Two thin rods brace the tail boom of a model helicopter. Each rod needs a fitting at both ends so that it can be screwed down; one design should serve all four places.

- The rod is 2.0 mm in diameter and 168 mm long, and is glued in.
- It joins two parallel faces that lie 7.6 mm apart. The screw centres are 180.9 mm apart, measured along the faces. Toward the rod, each face ends within 3.9 mm of its screw's centre.
- The screws are 1.7 mm tapping screws with 3.2 mm heads, square to the faces.
- The rod carries up to 16 N, pull or push, and must not be bent when the screws are tightened.
- 12,000 a year; weight at the tail counts.

The rod has to cross 7.6 mm sideways while both eyes lie flat. A straight socket would bend it, so I drill the socket 2.8° off the fitting's axis: 7.6 mm over the 158 mm between the fittings. Turned end for end, the same part suits both faces.

It is turned from 3.6 mm aluminium, 13.3 mm long overall. Two flats leave an eye 1.6 mm thick with a 1.8 mm hole. They run 4.2 mm from the hole's centre, past the edge of the face, because the round body beyond them stands 1 mm proud of the eye. About 2.7 mm² remains beside the hole, so 16 N gives 6 MPa of plain pull or push. The rod's line passes 0.55 mm off the middle of the eye, which adds about 13 MPa of bending: 19 MPa in all, still little for aluminium. The socket is 2.05 mm wide for the glue and about 5.5 mm deep, which leaves the rod 1 mm of spare length in all. The socket end tapers to 2.9 mm. Both holes are drilled in a jig, which keeps the lean square to the flats; it may lean to either of them, as the eye is the same on both sides.

The part in FreeCAD (millimetres):

```python
"""Brace end."""

import math
import FreeCAD as App
import Part
from FreeCAD import Vector

X, Z = Vector(1, 0, 0), Vector(0, 0, 1)
SIDES = (1, -1)  # left, right
M1_6 = 1.6
CLEAR = {M1_6: 1.8}
PLATE_T = 1.2
LOWER_Y = 14
LOWER_OUT = LOWER_Y + PLATE_T
BASE_SCREWS, BASE_SCREW_Z = (-35.5, -12, 14, 36), 22.8
BOOM_Z = 75
FIN_CLAMP_X = -211.5
BRACE_Y = 7.6
BRACE_SCREW = (1.9, -3.2)
BRACE_END_D = 3.6
BRACE_END_L = 11.5
BRACE_EYE_T = 1.6
BRACE_FLAT = 4.2
BRACE_SOCKET = (2.05, 5.5)


def peg(d, at, way, length):
    return Part.makeCylinder(d / 2, length, at, way)


def turned(outside):
    """Stacks cylinders and cones through points (diameter, z), listed from low to high."""
    parts = []
    for (d0, z0), (d1, z1) in zip(outside, outside[1:]):
        if d0 == d1:
            parts.append(Part.makeCylinder(d0 / 2, z1 - z0, Vector(0, 0, z0)))
        else:
            parts.append(Part.makeCone(d0 / 2, d1 / 2, z1 - z0, Vector(0, 0, z0)))
    return parts[0].multiFuse(parts[1:]).removeSplitter()


BRACE_END = [(BRACE_END_D - 1.2, -1.8), (BRACE_END_D, -1.2), (BRACE_END_D, BRACE_END_L - 3), (2.9, BRACE_END_L)]
BRACE_EYES = (
    Vector(BASE_SCREWS[0], LOWER_OUT + BRACE_EYE_T / 2, BASE_SCREW_Z),
    Vector(FIN_CLAMP_X + BRACE_SCREW[0], BRACE_Y + BRACE_EYE_T / 2, BOOM_Z + BRACE_SCREW[1]),
)
BRACE_SPAN = BRACE_EYES[0] - BRACE_EYES[1]
BRACE_WAY = Vector(BRACE_SPAN.y, 0, math.hypot(BRACE_SPAN.x, BRACE_SPAN.z) - 2 * BRACE_END_L)  # from socket to socket: they lean as the braces spread
BRACE_WAY.normalize()

end = turned(BRACE_END)
for s in SIDES:
    x0, x1 = sorted((s * BRACE_EYE_T / 2, s * 3))
    end = end.cut(Part.makeBox(x1 - x0, 6, BRACE_FLAT + 2, Vector(x0, -3, -2)))
end = end.cut(peg(CLEAR[M1_6], Vector(-2, 0, 0), X, 4))
end = end.cut(peg(BRACE_SOCKET[0], Z * BRACE_END_L + BRACE_WAY, BRACE_WAY * -1, BRACE_SOCKET[1] + 1))

result = end
Part.show(result)
```
